- Joins the hose inlet of a fire monitor to its base. Datum: the shoulder of the base's pipe end, along the pipe.
- Base side: male G 2½, 20 mm long, bore 65, sealed by a flat 76×65×3 gasket.
- Far side: a Y-piece with its shoulder at 95. Its G 2½ thread reaches to 51, then a plain neck of 71.5 mm runs to 34.
- The Y-piece must end up level, so its depth can vary by a thread pitch, 2.3 mm. It must seal anywhere in that range.
- A separate 25 mm lock ring sits on the Y-piece's thread, which leaves 70 mm for this part.
- 16 bar; a spike under the Y-piece pushes up with about 0.7 kN at 169.
- It is tightened hard by hand tools. Dirty water; 200 a year.

The two ends need different seals. The base end can be screwed home, so it gets a normal G 2½ socket with a recess for the flat gasket. The Y-piece stops wherever it is level, and a face seal would leak there. Its plain neck runs into a 71.7 mm land instead, where a 3 mm O-ring seals on its side. The groove leaves 2.45 mm for the ring, a squeeze of 18%. The land's floor lies 3 mm beyond the neck's tip, more than one pitch.

The part is turned from 6061 bar, 68 mm long and 86 mm across, 94 over the lugs, which sets the size of the bar. Over the O-ring groove 4.8 mm of wall remains: 1.6 × 76.4 / 9.6 = 13 MPa at 16 bar. Three lugs, 4 mm high, are left by milling between them, and give a spanner its hold.

CAD program (FreeCAD, mm):

```python
"""Inlet collar."""

import FreeCAD as App
import Part
from FreeCAD import Vector
from math import asin, cos, degrees, radians, sin

BORE = 65
G_MAJOR = 75.18
G_LENGTH = 20
G_RECESS = 76.5
GASKET_SEATED = 2.5
LUG_CUTTER = 16  # spanner lugs end in the cutter's radius
COLLAR_D = 86
COLLAR_L = 68
LOCK_RING_L = 25
LOCK_RING_GAP = 2
NECK_L = 61
NECK_D = 71.5
NECK_SEAL_AT = 26


def outline(*corners):
    """A closed half section (r, z); a corner's third entry is the size of its chamfer."""
    points = []
    for i, (u, v, *size) in enumerate(corners):
        corner = Vector(u, 0, v)
        if size:
            for near in (corners[i - 1], corners[(i + 1) % len(corners)]):
                way = Vector(near[0], 0, near[1]) - corner
                way.normalize()
                points.append(corner + way * size[0])
        else:
            points.append(corner)
    return Part.Face(Part.makePolygon(points + points[:1]))


def groove(d, floor, z, width):
    """Corners of a groove from diameter d to its floor, centred on z; a negative width runs downward."""
    return [(d / 2, z - width / 2), (floor / 2, z - width / 2), (floor / 2, z + width / 2), (d / 2, z + width / 2)]


def pipe_female(z, way):
    """Corners of a female G2 1/2 end, from its mouth at z to the floor of the gasket's recess."""
    floor = z + way * (G_LENGTH + GASKET_SEATED)
    return [(G_MAJOR / 2, z, 0.5), (G_MAJOR / 2, floor - way * 5), (G_RECESS / 2, floor - way * 5), (G_RECESS / 2, floor)]


UP = Vector(0, 0, 1)


def lug_gaps(d, count, first, width):
    """Radius, start angle and sweep of the cutter's path between each two spanner lugs."""
    r, step = (d + LUG_CUTTER) / 2, 360 / count
    margin = degrees(asin((width + LUG_CUTTER) / 2 / r))
    return [(r, first + k * step + margin, step - 2 * margin) for k in range(count)]


def between_lugs(gaps, z0, z1):
    slots = []
    for r, start, span in gaps:
        end = start + span
        centre = Vector(0, 0, z0)
        start_at = Vector(r * cos(radians(start)), r * sin(radians(start)), z0)
        end_at = Vector(r * cos(radians(end)), r * sin(radians(end)), z0)
        slot = Part.Wire([
            Part.makeCircle(r + LUG_CUTTER / 2, centre, UP, start, end),
            Part.makeCircle(LUG_CUTTER / 2, end_at, UP, end, end + 180),
            Part.makeCircle(r - LUG_CUTTER / 2, centre, UP, start, end),
            Part.makeCircle(LUG_CUTTER / 2, start_at, UP, start + 180, start + 360),
        ])
        slots.append(Part.Face(slot).extrude(UP * (z1 - z0)))
    return slots


LUG_HEIGHT = 4
LUG_COUNT = 3
LUG_FIRST = 60
LUG_WIDTH = 7
LUG_Z0 = 30
LUG_Z1 = 56

r, land, relief = COLLAR_D / 2, NECK_D / 2 + 0.1, pipe_female(COLLAR_L, -1)
floor, seat = COLLAR_L + LOCK_RING_L + LOCK_RING_GAP - NECK_L - 3, G_LENGTH + GASKET_SEATED

section = outline(
    (r, 0, 2), (r, LUG_Z0), (r + LUG_HEIGHT, LUG_Z0, 1.5), (r + LUG_HEIGHT, LUG_Z1, 1.5), (r, LUG_Z1), (r, COLLAR_L, 1.5), *relief,
    (land, relief[-1][1], 0.3), *groove(2 * land, NECK_D + 4.9, COLLAR_L - NECK_SEAL_AT, -4), (land, floor), (BORE / 2, floor), (BORE / 2, seat), *pipe_female(0, 1)[::-1])
collar = section.revolve(Vector(0, 0, 0), UP, 360)
collar = collar.cut(between_lugs(lug_gaps(COLLAR_D, LUG_COUNT, LUG_FIRST, LUG_WIDTH), LUG_Z0, LUG_Z1))

result = collar
Part.show(result)
```
